A quadcopter of up to 140 g lands on four of these, sometimes on one alone, which then carries 1.4 N and the shock; each also closes the gear drum above it and shows a signal lamp outward. In mm from the arm's fold axis and the floor, the drum is 24.8 across at x 35 with its rim at height 20.7, and screw bosses with 1.1 pilots end at that height at x 16 and 47.2. A motor pinion 4.4 across reaches 0.5 below the rim at x 23.25 and its 1 mm shaft 2.4 below, the lamp's two wires go up through a slot at x 18.5 to 19.9, and the lens, 21.5 × 8.7 with a 16.84 × 5.24 round-ended back and a lamp socket 4.3 deep, is centred at x 35.3, height 9.85, facing outward and down on a plane 52° from the floor. Make 800,000 a year.

Drum floor, leg and lamp housing become one ABS moulding, since the leg has to start under the drum anyway.

- The floor is a disc 1.0 mm thick, flush with the drum. Two lugs, 1.5 mm thick, take the screws.
- The leg is a fin about 9 mm wide with 1.0 mm walls. It is hollow and open at the top, so pinion and motor shaft run freely inside, and the lamp and its wires have room.
- The fin's outer edge is cut to the lens's 52° plane, from x 27.6 at the floor to x 43 under the drum. A 17 × 5.4 mm window in it takes the lens's back.
- A small ramp at the top of the leg leads the wires to the arm's slot.
- A round pad, 6.4 mm across, meets the ground directly under the motor.

The hollow draws upward from the mould, with 0.6° of draft on the leg.

CAD program (CadQuery, mm):

```python
"""Foot."""

import math
import cadquery as cq

THIN = 1.0
DRAFT = 1.0
SLIGHT = 0.6
SMALL_CLEAR = 1.6
ARM = 35
DRUM_D = 25
DRUM_BOTTOM = 20.7
SLEEVE_D = 9.4
FOOT_SCREWS = (16, 47.2)
LUG_D = 3.6
LUG_T = 1.5
FIN_TOE, FIN_HEEL = 27.6, 43  # x of the foot's slope at the floor and under the drum
PAD_D, PAD_H = 6.4, 0.6  # the round pad under the leg
FOOT_WINDOW = (17, 5.4)
MODULE = 0.3
PINION_TEETH = 12
GEAR_TEETH = 66
MESH_PLAY = 0.05
MOTOR_X = ARM - MODULE * (PINION_TEETH + GEAR_TEETH) / 2 - MESH_PLAY


def tan(degrees):
    return math.tan(math.radians(degrees))


def outline(x0, x1, half, z=0.0, inset=0.0):
    """A closed outline at height z, round at x0 and square at x1, drawn inward by inset."""
    x0, x1, r = x0 + inset, x1 - inset, half - inset
    middle = r * math.sqrt(0.5)
    return (
        cq.Workplane("XY", origin=(0, 0, z))
        .moveTo(x0, 0)
        .threePointArc((x0 + r - middle, -middle), (x0 + r, -r))
        .lineTo(x1, -r)
        .lineTo(x1, r)
        .lineTo(x0 + r, r)
        .threePointArc((x0 + r - middle, middle), (x0, 0))
        .close()
        .val()
    )


def prism(x0, x1, half, z0, z1, inset=0.0, draft=DRAFT, edge=0.0):
    """The outline at z0, narrowing by its draft down to z1, where its edge may be chamfered."""
    high = z0 - z1
    levels = [(0, 0), (high - edge, 0), (high, edge)] if edge else [(0, 0), (high, 0)]
    wires = [outline(x0, x1, half, z0 - h, inset + more + h * tan(draft)) for h, more in levels]
    return cq.Workplane(obj=cq.Solid.makeLoft(wires, True))


def cone(x, d, z0, z1, draft=DRAFT, edge=0.0):
    """A boss, d across at z0 and narrowing down to z1; edge chamfers its tip."""
    tip = d / 2 - (z0 - z1) * tan(draft)
    end = [(tip, z1 + edge), (tip - edge, z1)] if edge else [(tip, z1)]
    return (
        cq.Workplane("XZ", origin=(x, 0, 0))
        .polyline([(0, z0), (d / 2, z0), *end, (0, z1)])
        .close()
        .revolve(360, (0, 0, 0), (0, 1, 0))
    )


FOOT_TOP = DRUM_BOTTOM - THIN
ON_SLOPE = cq.Plane(
    origin=((FIN_TOE + FIN_HEEL) / 2, 0, FOOT_TOP / 2),
    xDir=(FIN_TOE - FIN_HEEL, 0, -FOOT_TOP),
    normal=(FOOT_TOP, 0, FIN_TOE - FIN_HEEL),
)  # z points out of the foot's slope


def fin(inset):
    """Leg and fin of the foot."""
    half = SLEEVE_D / 2 - 0.1
    leg = prism(MOTOR_X - half, ARM + DRUM_D / 2, half, DRUM_BOTTOM, PAD_H + inset, inset, SLIGHT, edge=0.9 - 0.6 * inset)
    return leg.cut(cq.Workplane(ON_SLOPE).workplane(offset=-inset).rect(60, 16).extrude(30 + inset))


def foot_window(beyond=0.3):
    return cq.Workplane(ON_SLOPE).workplane(offset=-THIN - beyond).slot2D(*FOOT_WINDOW).extrude(THIN + 2 * beyond)


def lead_ramp():
    """It leads the lamp's wires from the leg up to the slot in the arm."""
    inside = MOTOR_X - SLEEVE_D / 2 + THIN + 0.1
    return (
        cq.Workplane("XZ")
        .polyline([(inside - 0.85, DRUM_BOTTOM), (inside + 0.5, DRUM_BOTTOM), (inside + 0.5, DRUM_BOTTOM - 1.9)])
        .close()
        .extrude(0.95, both=True)
    )


seat = DRUM_BOTTOM - LUG_T
screw_holes = (
    cq.Workplane("XY", origin=(0, 0, seat))
    .pushPoints([(x, 0) for x in FOOT_SCREWS])
    .circle(SMALL_CLEAR / 2)
    .extrude(LUG_T)
)

result = (
    fin(0)
    .union(cone(ARM, DRUM_D - 0.2, DRUM_BOTTOM, FOOT_TOP, edge=0.3))
    .union(cone(MOTOR_X, PAD_D, PAD_H + 0.3, 0, edge=0.3))
    .union(prism(FOOT_SCREWS[0] - LUG_D / 2, MOTOR_X, LUG_D / 2, DRUM_BOTTOM, seat))
    .union(cone(FOOT_SCREWS[1], LUG_D + 0.2, DRUM_BOTTOM, seat))
    .cut(fin(THIN))
    .cut(foot_window())
    .cut(lead_ramp())
    .cut(screw_holes)
)
```
